A small servo drives a robot's wrist through a toothed belt, and this part holds the servo in the fork and lets the belt be tensioned.

Datum: the motor's axis, x along the belt. The motor has a 40 mm square flange, 5 thick, a pilot 30 across and 2.5 high, and four clearance holes for M3 × 8 screws on a 46 circle at 45°. Its body hangs through a window in the fork, 45 high, from 33.5 mm behind the axis to 26.5 ahead. The fork's seat is level with the motor's flange face and has two M4 threads, 28.5 above and below the axis, in a pocket 71 high. The motor must shift 1.5 mm each way along x. The pulley's hub starts 6.6 mm above the seat. The belt pulls with up to 100 N. We build 300 a year.

Everything here lies in one plane, so a flat plate does the job: S235 sheet, 3.04 mm thick, cut by laser and zinc plated. It needs no bend.

Its thickness suits the neighbours. The motor's 2.5 mm pilot ends just below the upper face, and the pulley's hub keeps about 3.6 mm of clearance. The motor screws come from below with 3 mm left beyond the flange, so the plate itself is tapped M3: six turns of thread, ample for 100 N.

The fork's two screws pass through slots that let the plate slide 3 mm in all along the belt. They stand outside the pulley, so a key reaches them with the belt on.

The outline is 48 wide round the motor and runs out to rounded ends, 70 over all, which fit the 71 mm pocket. Over each slot 4 mm of steel remain.

The model, in FreeCAD:

```python
"""J5 motor plate."""

import math
import FreeCAD as App
import Part
from FreeCAD import Vector

SHEET = 3.04
CLEARANCE = {4: 4.5}


def ring(pcd, count, start=0):
    angles = [math.radians(start + k * 360 / count) for k in range(count)]
    return [Vector(pcd / 2 * math.cos(a), pcd / 2 * math.sin(a), 0) for a in angles]


def arcs(circles):
    """Start, middle and end of each arc of a band laid anticlockwise round circles (x, y, r)."""
    normals = [math.atan2(b[1] - a[1], b[0] - a[0]) - math.acos((a[2] - b[2]) / math.dist(a[:2], b[:2])) for a, b in zip(circles, circles[1:] + circles[:1])]
    found = []
    for (x, y, r), start, end in zip(circles, normals[-1:] + normals[:-1], normals):
        turn = (end - start) % math.tau
        found.append([Vector(x + r * math.cos(start + turn * k), y + r * math.sin(start + turn * k), 0) for k in (0, 0.5, 1)])
    return found


def outline(circles):
    found = arcs(circles)
    edges = []
    for arc, following in zip(found, found[1:] + found[:1]):
        edges.append(Part.Arc(*arc).toShape())
        edges.append(Part.LineSegment(arc[2], following[0]).toShape())
    return Part.Face(Part.Wire(edges))


# AC servo: pilot diameter, pitch circle and thread of its flange screws
SERVO_PILOT = 30
SERVO_PCD = 46
SERVO_SCREW = 3

SLOT_TRAVEL = 3
MOTOR_PLATE = [(0, -24, 11), (18, -17, 6), (18, 17, 6), (0, 24, 11), (-18, 17, 6), (-18, -17, 6)]
MOTOR_PLATE_BOLTS = [(0, y) for y in (-28.5, 28.5)]
MOTOR_PLATE_BOLT_D = 4

plate = outline(MOTOR_PLATE).extrude(Vector(0, 0, SHEET))

holes = [Part.makeCylinder(SERVO_PILOT / 2 + 0.15, SHEET + 2, Vector(0, 0, -1))]
for x, y in MOTOR_PLATE_BOLTS:
    r = CLEARANCE[MOTOR_PLATE_BOLT_D] / 2
    slot = outline([(x - SLOT_TRAVEL / 2, y, r), (x + SLOT_TRAVEL / 2, y, r)])
    slot.translate(Vector(0, 0, -1))
    holes.append(slot.extrude(Vector(0, 0, SHEET + 2)))

# The threads run right through the sheet
for p in ring(SERVO_PCD, 4, 45):
    holes.append(Part.makeCylinder(SERVO_SCREW / 2, SHEET + 2, p - Vector(0, 0, 1)))

result = plate.cut(holes)
Part.show(result)
```
